The front of the robot has a curved carrier plate with proximity sensors, and it is the first thing to meet a wall. Four supports hold it 33 mm above the floor plate of the sensor housing.

They stand 147 mm from the robot's centre at ±15° and ±45° from the front. The housing's wall has its outer face at 139 mm, and the floor plate ends at 152.5 mm. From below, M3 × 10 countersunk screws come through the 5 mm floor plate, flush. From above, M3 × 8 button screws come through the 3 mm carrier.

When the robot drives against a wall, its motor can push with 73 N. Count on one support taking it all, sideways at its top. Forty a year, indoors.

Bending is the case to check, as the push acts on the end of a 33 mm post. I take 8 mm round bar in 6061-T6. At the threaded end the section still has a modulus of 49 mm³, so 73 N × 33 mm gives 49 MPa, about a fifth of yield. A harder knock at speed is still to be tried.

On its radius, 8 mm leaves 4 mm to the housing's wall and 1.5 mm to the edge of the floor plate.

The bar is faced to 33 mm and tapped M3 from both ends, 8 mm deep. Both screws enter 5 mm, so they never bottom. The holes end 9.5 mm in and leave 14 mm of solid bar between them. The ends have a 0.3 mm chamfer, and the post is anodised because it stands in view.

The model, in build123d:

```python
"""Belt standoff."""

from build123d import *

PITCH = {3: 0.5, 4: 0.7, 5: 0.8}
EDGE = 0.3  # lead-in chamfer


def stepped(*steps, inside=False, edge=EDGE):
    """The (radius, z) outline of steps (diameter, z at its end) from z = 0, with a chamfer on each outer corner."""
    points, z, way = [], 0, -1 if inside else 1
    for k, (d, end) in enumerate(steps):
        rises = [way * (d - steps[i][0]) / 2 if 0 <= i < len(steps) else d for i in (k - 1, k + 1)]
        a, b = (max(0, min(edge, rise / 2)) for rise in rises)
        points += [(d / 2 - way * a, z), (d / 2, z + a)] if a else [(d / 2, z)]
        points += [(d / 2, end - b), (d / 2 - way * b, end)] if b else [(d / 2, end)]
        z = end
    return points


PLATE_T = 5
TURNING_Z = 168
ENCLOSURE_Z = TURNING_Z + 2 * PLATE_T
TIE_ROD_D = 8
ROD_THREAD = 8
BELT_TOP = 216
MODULE_T = 2  # the belt is the first thing to meet a wall
BELT_CARRIER_T = 3
BELT_CARRIER_Z = BELT_TOP - MODULE_T - BELT_CARRIER_T
BELT_STANDOFF_L = BELT_CARRIER_Z - ENCLOSURE_Z
HIGH = (Align.CENTER, Align.CENTER, Align.MAX)


def half_section(outside, inside=None):
    """The sketch that is revolved about z."""
    inside = inside or [(0, outside[0][1]), (0, outside[-1][1])]
    with BuildSketch(Plane.XZ) as section:
        Polygon(*outside, *reversed(inside), align=None)
    return section.sketch


def on(z, points, down=False):
    """Places on a level face that looks up, or down."""
    return [Pos(x, y, z) * Rot(180 * down, 0, 0) for x, y in points]


def holes(places, d, depth):
    with Locations(*places):
        Cylinder(d / 2, depth, align=HIGH, mode=Mode.SUBTRACT)


def blind_threads(places, thread, depth):
    """Tapped to depth, and drilled three pitches deeper."""
    holes(places, thread, depth)
    holes(places, thread - PITCH[thread], depth + 3 * PITCH[thread])


def rod_outside(length):
    return stepped((TIE_ROD_D, length))


length = BELT_STANDOFF_L

with BuildPart() as part:
    revolve(half_section(rod_outside(length)), Axis.Z)
    blind_threads(on(length, [(0, 0)]) + on(0, [(0, 0)], down=True), 3, ROD_THREAD)

result = part.part
```
